- Carries a glue valve's mounting plate out in front of a vertical slide, clear of the slide's cover.
- Datum: the slide's front face, on its centre line.
- Slide: 30 mm wide and 15 thick. M5 screws come through it 12 mm apart, one above the other, and reach 10 mm in. Two 3 mm dowels lie 20 mm apart, level, between them.
- Valve plate: its back is 52 mm ahead. It has M5 screws 52 mm apart that reach 12 mm in, and 3 mm dowels 34 mm apart, all level with the slide's dowels.
- Room: at the top of travel a brake hangs about 28 mm above the dowels' level.
- Load: 450 N upwards at a nozzle 82 mm ahead, if it jams.
- Valve and meters are taken off for cleaning and must return to the same place.
- Yearly need: 60.

A plain solid block does this best: 70 x 52 x 25 mm of 6061, milled and anodised, at 0.24 kg. A bracket of plates would add joints where the nozzle's position depends on squareness.

The jam load is 450 N x 82 mm = 37 N m. The block would tip on its upper edge, 12.5 mm above the middle, so the lower screw takes about 1.8 kN. M5 holds that. With 25 mm of height the top stays 16 mm below the brake.

The width of 70 mm leaves 9 mm outside the front screws, which stand far apart to steady the valve plate.

All M5 threads are 14 mm deep, more than either pair of screws uses. Four 3 mm dowel holes, 7 mm deep and tight, keep the pins in the block, so slide and valve plate come off and go back to the same place.

CAD program (CadQuery, mm):

```python
"""Tool block."""

import cadquery as cq

TIGHT = {3: 2.98}
PITCH = {5: 0.8}


def row(pitch, count, u=0, v=0):
    return [(u + pitch * (k - (count - 1) / 2), v) for k in range(count)]


SLIDE_FRONT = -28
VALVE_PLATE_Y, VALVE_PLATE_T, VALVE_PLATE_HOLES, VALVE_PLATE_DOWELS = -88, 8, row(52, 2), row(34, 2)
TOOL_BLOCK = (70, SLIDE_FRONT - VALVE_PLATE_Y - VALVE_PLATE_T, 25)
TOOL_HOLES = [(-6, 0), (6, 0)]  # (z, x)
TOOL_DOWELS = [(0, -10), (0, 10)]  # (z, x)


def tap(face, points, d, depth):
    """A blind thread, with its core hole two pitches deeper."""
    return face.pushPoints(points).cboreHole(d - PITCH[d], d, depth, depth + 2 * PITCH[d])


w, length, h = TOOL_BLOCK
slide_face = cq.Workplane("ZX")
valve_face = cq.Workplane("XZ", origin=(0, -length, 0))

tool = cq.Workplane("XY").box(w, length, h).translate((0, -length / 2, 0))
tool = tap(tool.copyWorkplane(slide_face), TOOL_HOLES, 5, 14)
tool = tap(tool.copyWorkplane(valve_face), VALVE_PLATE_HOLES, 5, 14)
tool = tool.copyWorkplane(slide_face).pushPoints(TOOL_DOWELS).hole(TIGHT[3], 7)
tool = tool.copyWorkplane(valve_face).pushPoints(VALVE_PLATE_DOWELS).hole(TIGHT[3], 7)

result = tool
```
